- Opens one knuckle of a tendon-driven prosthetic hand when the line goes slack. Forty a year.
- The hinge turns 85°, from 3° behind straight to 82° bent.
- Palm down, the finger's weight loads the knuckle with up to 11 N mm, and the line adds friction.
- Every N mm of spring is lost from the grip. With the finger shut, the spring may take no more than 40 N mm.
- Room: round the hinge axis, between two steel plates 5.4 mm apart, within a radius of 6.3 mm. A nylon spacer, 8 mm across, fills the middle.
- Both finger parts are nylon, and can take a hole up to 11 mm deep behind the axis.
- Indoor use, with thousands of grasps.

A torsion spring round the axis needs no space outside the hinge. The target is a torque safely above 11 N mm when open that rises little as the finger closes, so it wants many turns and a good pre-wind.

In the hinge, six turns of 0.7 mm wire at 4.7 mm mean radius give about 0.22 N mm a degree. Wound up 77° with the finger open, the spring gives 17 N mm; 85° later it gives 35. The stress is then 32 × 35 / (π × 0.7³) ≈ 1,040 MPa, roughly 55 per cent of the strength of hard-drawn stainless wire.

With the hinge at 24.5° of bend, the turns lie at 0.75 mm pitch, so they hardly rub, and the coil is 5.25 mm long in the 5.4 mm gap. Its inside is then 8.7 mm across, which still clears the spacer when the coil tightens.

Each end runs out as a straight tangent leg of 10 mm. It just drops into a hole, with no hook to bend, and spreads its force along the nylon.

The part is drawn in its free shape, to which it is coiled: 4.94 mm mean radius, 0.79 mm pitch, and 80.5° less than six full turns (5.78 turns). In the hinge at 24.5° of bend it is wound up 105°. Coiled to the shape that it has there, it would give no torque at that bend and couldn't open the finger. The free coil is as long as the wound one, and has the same length of wire. So the coil keeps its length as it's wound up, and its turns stay apart.

The part in build123d (millimetres):

```python
"""Knuckle spring in its free shape, worked out from its sizes in the hinge at 24.5 degrees of bend. X is the hinge axis."""

from build123d import *

FLEX = 24.5
COIL_WIRE = 0.7
COIL_PITCH = 0.75
COIL_TURNS = 6
COIL_LEG = 10
KNUCKLE_COIL = (4.7, 105)  # mean radius, and degrees wound up, both in the hinge at FLEX, as are pitch and turns
COIL_ANGLE = 360 * COIL_TURNS + FLEX
COIL_X = COIL_PITCH * COIL_ANGLE / 720


def coil_path(coil):
    """In the lower part's frame: up one leg, round the pin, out along the other."""
    free = COIL_ANGLE / (COIL_ANGLE - coil[1])  # unwound, the same wire makes fewer and wider turns in the same length
    turns = Edge.make_helix(COIL_PITCH * free, 2 * COIL_X, coil[0] * free).moved(Plane.YZ.offset(-COIL_X).location)
    return Wire([Edge.make_line(turns @ 0 - (turns % 0) * COIL_LEG, turns @ 0), turns, Edge.make_line(turns @ 1, turns @ 1 + (turns % 1) * COIL_LEG)])


coil = KNUCKLE_COIL

path = coil_path(coil)
with BuildPart() as spring:
    with BuildSketch(Plane(path @ 0, z_dir=path % 0)):
        Circle(COIL_WIRE / 2)
    sweep(path=path, is_frenet=True)

result = spring.part
```
